- Carries the upper right battery module, 10 kg, in a rack frame. The module slides in over the front edge.
- Datum: x right from the middle, y back from the frame's front, z up from its underside.
- Upper module stands at z 65.6; the lower bay must stay free up to z 64.4. Both modules lie between x 3 and 212, to y 557. The lower one may enter askew.
- Central divider: face at x 1.2.
- Side wall: face at x 216.3. From y 69 back a pressed channel brings it in to x 213.8, z 16 to 70, with windows 24 x 9 mm at y 136, 268, 400 and 532, z 36.5. In front of the channel a guide lanced from the wall, z 42.5 to 51.5, slopes in from y 30 to its end at y 50, x 212.7, and leads the lower module.
- Rack ear: a leg at x 214.3 to 216.3, up to y 28, with a notch at z 64.25 to 66.6 from y 8 back.
- A latch keeper sits on top at x 7, y 0.3 to 9.5, and is pulled forward with up to 100 N.
- 2,000 a year.

With a module half in, its whole weight, 10 x 9.81 = 98 N, can rest on the front edge, so the front needs support at both corners. The inner flange stands up against the divider and starts at y 15, just behind the keeper. The outer flange starts only where it meets the wall's channel, at y 72. In front of it the deck therefore reaches out to x 216.1, into the ear's notch, which carries the corner.

The outer flange hangs 41.6 mm down. That brings its four half-sheared pads to the wall's windows, which place the shelf for riveting. The pads stand out 0.5 mm, 42% of the sheet's thickness, which still reaches into the windows. Soft steel can crack through at half to two thirds, so at 0.9 mm, 75%, they could break loose. Its inner face also guides the lower module, with 0.6 mm of play. A tongue at its front end flares outward by 12°, so that a skewed module slides past instead of butting on the edge. This needs the wall's lanced guide in front of it, which ends at x 212.7 and so keeps the module's corner inside the tongue's tip at x 214.9.

The shelf is 1.2 mm galvanised sheet, turret-punched and bent, as 2,000 a year earn no die. Its rivet holes are countersunk, because modules pass close by.

The model, in build123d:

```python
"""Right shelf."""

from build123d import *

RIGHT = (1, 0, 0)
REAR = (0, 1, 0)
SIDES = (1, -1)
WIDTH = 435
HEIGHT = 130
SHEET = 1.2
BEND = 2 * SHEET  # outside radius
OUT_X = WIDTH / 2
IN_X = OUT_X - SHEET
MID_Z = HEIGHT / 2
SHELF_Z = MID_Z + SHEET / 2  # upper face
FLANGE, FLANGE_FIX = 13.5, 8.5  # a flange's edge and its fasteners, from the outside of the bend
CHANNEL_Y = (66, 570)
CHANNEL_DEPTH = 2.5
CHANNEL_X = IN_X - CHANNEL_DEPTH  # its face toward the bay
PAD_YS, PAD_Z, PAD_L, PAD_W, PAD_H, PAD_PLAY = [136 + 132 * k for k in range(4)], 36.5, 24, 9, 0.5, 0.6  # pressed out by less than half the sheet, or they crack loose
INNER_FLANGE_Y = (30, 554)
SHELF_INNER_FLANGE_Y, SHELF_RELIEF_W = 15, 4  # the flange stiffens the lip from just behind the keeper
SHELF_OUTER_FLANGE_Y, SHELF_OUTER_FLANGE_Z = 72, 24
LEAD_IN_Y, LEAD_IN_L, LEAD_IN_H, LEAD_IN_ANGLE = 66, 11, 17, 12  # the outer flange's flared tongue, by its bend
EAR_T = 2
EAR_LEG = 28
EAR_LEG_X = IN_X - EAR_T
EAR_NOTCH_Y = (8, EAR_LEG)
KEEPER_W = 11.6
KEEPER_Y = (0.3, 9.5)
SINK_D = 4.7
SINK_HOLE_D = 3.4
RIVET_HOLE_D = 3.1
SPINE_RIVET_YS = [36, 44] + [108 + 90 * k for k in range(5)]
SHELF_FIX_YS = [22, *SPINE_RIVET_YS[1:]]
SHELF_RIVET_PITCH = 12


def spot(x, y, z, out, along=None):
    """A place whose z axis points out of a face, toward the head of a fastener."""
    return Plane((x, y, z), along or (REAR if out[0] else RIGHT), out).location


def on_sides(points, x=OUT_X):
    return [spot(s * x, y, z, (s, 0, 0)) for s in SIDES for y, z in points]


def lifted(spots, height):
    return [p * Pos(0, 0, height) for p in spots]


def far_side(spots, grip):
    return [p * Pos(0, 0, -grip) * Rot(180, 0, 0) for p in spots]


def middle(pair):
    return (pair[0] + pair[1]) / 2


def span(pair):
    return pair[1] - pair[0]


def about(centre, size):
    return (centre - size / 2, centre + size / 2)


HERE = Location()
TURNED_OVER = Location((0, 0, HEIGHT), (0, 180, 0))
SPINE_RIVETS = [spot(2 * SHEET, y, SHELF_Z - SHEET + FLANGE_FIX, RIGHT) for y in SHELF_FIX_YS]
SHELF_RIVETS = on_sides([(middle(pair), z) for pair in zip(PAD_YS, PAD_YS[1:]) for z in about(PAD_Z, SHELF_RIVET_PITCH)], CHANNEL_X + SHEET)
KEEPERS = [turn * Pos(SHEET + KEEPER_W / 2, middle(KEEPER_Y), z) for turn, zs in ((HERE, (SHEET, SHELF_Z)), (TURNED_OVER, (SHELF_Z, SHEET))) for z in zs]
KEEPER_RIVETS = far_side(KEEPERS, SHEET)


def block(xs, ys, zs, mode=Mode.ADD):
    with Locations((middle(xs), middle(ys), middle(zs))):
        Box(abs(span(xs)), abs(span(ys)), abs(span(zs)), mode=mode)


def rounds(spots, d, z0, z1, end_d=None, mode=Mode.ADD):
    """A cylinder at each spot from z0 up to z1 on its axis, or a cone from d to end_d."""
    with Locations(*lifted(spots, (z0 + z1) / 2)):
        if end_d is None:
            Cylinder(d / 2, z1 - z0, mode=mode)
        else:
            Cone(d / 2, end_d / 2, z1 - z0, mode=mode)


def bores(spots, d, z0, z1, end_d=None):
    rounds(spots, d, z0, z1, end_d, Mode.SUBTRACT)


def countersinks(spots, t, hole=SINK_HOLE_D, sink=SINK_D):
    bores(spots, hole, -t, 0)
    bores(spots, hole, (hole - sink) / 2, 0, sink)


def rivet_holes(spots):
    countersinks(spots, SHEET, RIVET_HOLE_D)


def facing_front(y):
    """A sketch plane in x and z."""
    return Plane.XZ.offset(-y)


def fold(plane, path, t, length, *radii):
    """Bent sheet: path is one face of its section, and the metal lies to the left of it. radii: inside each bend, if not t."""
    near = [Vector(p) for p in path]
    lefts = [(b - a).normalized().rotate(Axis.Z, 90) for a, b in zip(near, near[1:])]
    far = [p + (a + b) * t / (1 + a.dot(b)) for p, a, b in zip(near, lefts[:1] + lefts, lefts + lefts[-1:])]
    with BuildSketch(plane) as section:
        Polygon(*near, *far[::-1], align=None)
        for corners, a, b, inner in zip(zip(near[1:], far[1:]), lefts, lefts[1:], radii or [t] * len(path)):
            for corner, r in zip(corners, (inner + t, inner) if a.cross(b).Z > 0 else (inner, inner + t)):
                fillet(section.vertices().sort_by_distance(corner)[0], r)
    extrude(section.sketch, length, dir=plane.z_dir)


def panes(plane, boxes, radius=0):
    """Rectangles, each given by its two ranges."""
    with BuildSketch(plane) as sketch:
        for us, vs in boxes:
            with Locations((middle(us), middle(vs))):
                if radius:
                    RectangleRounded(abs(span(us)), abs(span(vs)), radius)
                else:
                    Rectangle(abs(span(us)), abs(span(vs)))
    return sketch.sketch


def shelf_blank():
    """The right-hand shelf, without its keeper's hole."""
    with BuildPart() as shelf:
        deck, end = (SHELF_Z - SHEET, SHELF_Z), INNER_FLANGE_Y[1]
        block((SHEET + BEND, CHANNEL_X - BEND), (0, end), deck)
        block((SHEET + 0.2, OUT_X / 2), (0, SHELF_INNER_FLANGE_Y - SHELF_RELIEF_W), deck)
        block((OUT_X / 2, EAR_LEG_X - 0.2), (0, CHANNEL_Y[0] - 2), deck)
        block((OUT_X / 2, IN_X - 0.2), (EAR_NOTCH_Y[0] + 0.5, CHANNEL_Y[0] - 2), deck)
        fold(facing_front(end), [(SHEET, deck[0] + FLANGE), (SHEET, deck[0]), (FLANGE, deck[0])], SHEET, end - SHELF_INNER_FLANGE_Y)
        fold(facing_front(end), [(CHANNEL_X, SHELF_OUTER_FLANGE_Z), (CHANNEL_X, SHELF_Z), (CHANNEL_X - FLANGE, SHELF_Z)], SHEET, end - SHELF_OUTER_FLANGE_Y)
        flare = (Location((CHANNEL_X, LEAD_IN_Y), LEAD_IN_ANGLE) * Pos(0, -LEAD_IN_L)).position
        fold(Plane.XY.offset(SHELF_OUTER_FLANGE_Z), [flare, (CHANNEL_X, LEAD_IN_Y), (CHANNEL_X, SHELF_OUTER_FLANGE_Y)], SHEET, LEAD_IN_H)
        pads = [(about(y, PAD_L - PAD_PLAY), about(PAD_Z, PAD_W - PAD_PLAY)) for y in PAD_YS]  # half-sheared, they sit in the side's windows
        extrude(panes(Plane.YZ.offset(CHANNEL_X), pads), PAD_H)
        extrude(panes(Plane.YZ.offset(CHANNEL_X - SHEET), pads), PAD_H, mode=Mode.SUBTRACT)
        rivet_holes(SPINE_RIVETS + far_side(SHELF_RIVETS[:6], 2 * SHEET))
    return shelf.part


with BuildPart() as shelf:
    add(shelf_blank())
    rivet_holes([KEEPER_RIVETS[1]])

result = shelf.part
```
